- Underside of a suction pad that lifts concrete kerbs by their top face, 1,000 × 120 mm.
- Datum: the plate's centre; x along the kerb.
- Above: a flat steel box beam, 100 mm wide and 950 mm long, is welded on. It stiffens the pad and brings the vacuum through 25 mm openings at x = −300, 0 and 300.
- Mounting: four M8 socket screws inside the beam at (±47.6, ±27.5) hold the pad. They are fitted and removed from below; heads are 13 mm across.
- Below: a foam seal, 15 mm wide, is glued round the edge.
- Load: a 160 kg stone, with up to 45 kPa of vacuum.
- Wet, abrasive stone. Forty a year, one in each machine.

The wider the sealed area, the better the grip, so the plate takes the kerb's full 1,000 × 120 mm. With the foam on its edge, 970 × 90 mm stays under vacuum.

The beam does the bending. The plate stands out only 10 mm beside it and 25 mm past its ends, so 4 mm of S235 is stiff enough to back the foam. It also gives the foam a flat, unbroken bonding face.

Three 25 mm holes match the beam's openings and spread the air along the stone. Four 16 mm holes let the screws and their key through from below. They open into the same vacuum as the rest, so they need no plugs.

Corners have a radius of 12 mm, which spares shins and the foam's ends. Everything is flat, so one laser cut makes it.

The model, in build123d:

```python
"""Pad plate."""

import math
from build123d import *

PAD_BORE = 25
HUB_BOLT_R = 55
HUB_BOLT_ANGLE = 30
HUB_BOLT_ACCESS = 16
PAD_L, PAD_W, PAD_T = 1000, 120, 4
PAD_HOLES = (-300, 0, 300)


def polar(r, degrees):
    return r * math.cos(math.radians(degrees)), r * math.sin(math.radians(degrees))


def corners(size):
    """The corners of a bolt pattern; two if one of its sides is 0."""
    return sorted({(i * size[0] / 2 + 0.0, j * size[1] / 2 + 0.0) for i in (-1, 1) for j in (-1, 1)})


HUB_BOLTS = corners(polar(2 * HUB_BOLT_R, HUB_BOLT_ANGLE))

with BuildPart() as plate:
    with BuildSketch():
        RectangleRounded(PAD_L, PAD_W, 12)
        with Locations(*[(x, 0) for x in PAD_HOLES]):
            Circle(PAD_BORE / 2, mode=Mode.SUBTRACT)
        with Locations(*HUB_BOLTS):
            Circle(HUB_BOLT_ACCESS / 2, mode=Mode.SUBTRACT)
    extrude(amount=PAD_T)

result = plate.part
```
